We need a pin that passes a crank's force to a cross slide. It takes 580 N, reversing, twice every machine cycle.

Heights are from the carrier's top face. The carrier is 6.1 mm thick with a 4.5 mm hole, its mouth chamfered by 0.3 mm. Below it lies the slide bar, 6.2 mm thick, with a 3.175 mm hole on the same axis; the pin should locate the carrier on the bar. Above the face a square block, 7.7 mm high with a 4.55 mm bore, turns on the pin and needs a little end float. It mustn't come off. The force acts 4.9 mm up. The crank's fork, with a slot 7.14 mm wide, is lowered over pin and block at assembly. Expect thin oil at best. Yearly need: 150.

Bending decides the diameter. The chamfered mouth puts the support 0.3 mm down, so the lever is 5.2 mm. At 4.52 mm the stress is 580 x 5.2 / 9.07 = 330 MPa. That reverses on every cycle, so the pin keeps one diameter from the block down through the carrier, with no shoulder where it bends.

It is O1 drill rod, turned, hardened and ground. The shank is 0.02 mm over the carrier's hole and presses in. The shank's step lies below that, 6.1 mm down, and lands on the bar. This sets the depth without a gauge: the head stops 7.95 mm above the carrier and leaves the block 0.25 mm of float.

Below the step, a 3.145 mm end goes 3 mm into the bar and dowels the carrier to it.

The head is 5.3 mm across, wide enough to hold the block and narrow enough for the fork to pass over.

CAD program (CadQuery, mm):

```python
"""Drive pin."""

import cadquery as cq

INCH = 25.4
PLAY = 0.03  # clearance of the pin's end in the bar's hole
PRESS = 0.02  # interference of press fits
MOUTH = 0.3  # chamfer at holes, shaft ends and edges
CARRIER_H = 6.1
FORK_BLOCK_H = 7.7
PIN_HEAD_D, PIN_HEAD_H, PIN_CROWN = 5.3, 2.1, 0.9
PIN_SEAT, PIN_HOLE = 4.5, INCH / 8  # its holes in the carrier and in the bar
PIN_D = PIN_SEAT + PRESS  # no shoulder where it bends: the crank's force comes with a jolt twice a cycle
PIN_JOURNAL_L, PIN_SEAT_L = FORK_BLOCK_H + 0.25, CARRIER_H  # pressed until its step lands on the bar, which leaves the block its float
PIN_LEAD = 0.15
PIN_LEAD_L = 0.5
PIN_SHANK_L = CARRIER_H + 3  # its end dowels the carrier to the bar


def turned(points):
    """A half section (radius, height), to revolve about Z."""
    return cq.Workplane("XZ").polyline(points).close()


end, shank, head = (PIN_HOLE - PLAY) / 2, PIN_D / 2, PIN_HEAD_D / 2
top = PIN_JOURNAL_L + PIN_HEAD_H
pin = (
    turned([(0, -PIN_SHANK_L), (end - MOUTH, -PIN_SHANK_L), (end, MOUTH - PIN_SHANK_L), (end, -PIN_SEAT_L), (shank - PIN_LEAD, -PIN_SEAT_L),
            (shank, PIN_LEAD_L - PIN_SEAT_L), (shank, PIN_JOURNAL_L), (head, PIN_JOURNAL_L), (head, top), (0, top)])
    .revolve(360, (0, 0, 0), (0, 1, 0))
    .faces(">Z").edges("%CIRCLE").fillet(PIN_CROWN)
)

result = pin
```
